- Function: holds an upright wooden stake against a cart's side wall, while letting it slide up and out by hand.
- Datum: the wall's outer face, on the stake's centre line.
- Stake: 7 wide, square-cornered. Its near face is 0.8 from the wall and its far face 8.8.
- Wanted play: 0.3 to 1 mm lengthwise and outward, so the stake neither binds nor rattles much.
- Wall: beech, 6 thick, painted. It can be drilled to suit, but the inside must stay unbroken.
- A wheel turns with its inner face 15.5 from the wall.
- Load: 20 N straight outward.
- 240 a year, made without special tools, used indoors.

A square U of 1.5 mm stainless spring wire needs only two bends and no paint. At mid-span, 20 N gives at most (20 × 11/4) / 0.33 = 166 MPa, far below what spring wire takes.

The legs are 11 apart, which leaves 9.5 clear between them, and the bridge's inner face stands 9.5 from the wall. The bends have a 3 mm radius on the centre line. They, not the straight wire, meet the stake's corners first, so the real play is 0.6 each way lengthwise and 0.5 outward. The outside of the bridge is 11 from the wall, 4.5 short of the wheel's plane.

The legs go 4.5 into the wall, three wire diameters, in 1.4 mm holes whose floors stop them at the right height. To hold 20 N, the grip must reach 20 / (2π × 1.5 × 4.5) = 0.47 MPa, which is to be tested.

The model, in CadQuery:

```python
"""Stake staple. z = 0 is the wall's outer face, with z straight out from it and y up along the stake."""

import cadquery as cq

stake_depth = 8
stake_play = 0.8  # between wall and stake, so that the stake slides freely
wire, wire_bend = 1.5, 3
staple_span = 11
staple_sunk, staple_play = 4.5, 0.7  # play over the stake
stake_back = stake_play + stake_depth
staple_rise = stake_back + staple_play + wire / 2
span = staple_span
rise = staple_rise
sunk = staple_sunk

path = (
    cq.Workplane("XZ")
    .moveTo(-span / 2, -sunk)
    .lineTo(-span / 2, rise - wire_bend)
    .tangentArcPoint((-span / 2 + wire_bend, rise), relative=False)
    .lineTo(span / 2 - wire_bend, rise)
    .tangentArcPoint((span / 2, rise - wire_bend), relative=False)
    .lineTo(span / 2, -sunk)
)

result = cq.Workplane("XY", origin=(-span / 2, 0, -sunk)).circle(wire / 2).sweep(path)
```
